- Role: end stop for a button cell that is pushed in by hand against a microphone capsule, and insulation between the two. The can is positive and the capsule's case is earthed.
- Datum: the capsule's axis, at the board's top face.
- Capsule: 2.57 mm across, standing 1.97 mm above the board. Its top carries three soldered terminals and must stay free.
- The side of the seated can must rest 1.5 to 1.7 mm from the axis. Its straight wall starts 1.1 mm above the board.
- Push: 5 N from a fingertip.
- Fine wires from the terminals come down to pads that begin 1.9 mm from the axis, and are soldered close by.
- 200 a year.

A plain ring round the capsule is enough, since the capsule itself can bear the push. Standard PTFE sleeving of 2.5 x 3 mm fits: its bore is 0.07 mm smaller than the capsule and grips it without glue, and its outside stops the can 1.5 mm from the axis. The 0.25 mm wall insulates the two metal cases, and PTFE bears the heat of soldering beside it.

It is cut 1.9 mm long. That leaves the capsule's top 0.07 mm proud, with its terminals free, and meets the straight wall of the can over 0.8 mm, from 1.1 to 1.9 mm up. The outside also stays 0.4 mm clear of the nearest pad. Square cuts are all the work there is.

The model, in build123d:

```python
"""Microphone jacket."""

from build123d import *

JACKET_D = 3  # black PTFE sleeving of 2.5 x 3, which bears solder's heat; it stops the cell and keeps its positive can off the capsule's earthed case
JACKET_WALL = 0.25
JACKET_H = 1.9
STANDING = (Align.CENTER, Align.CENTER, Align.MIN)

with BuildPart() as jacket:
    Cylinder(JACKET_D / 2, JACKET_H, align=STANDING)
    Hole(JACKET_D / 2 - JACKET_WALL)

result = jacket.part
```
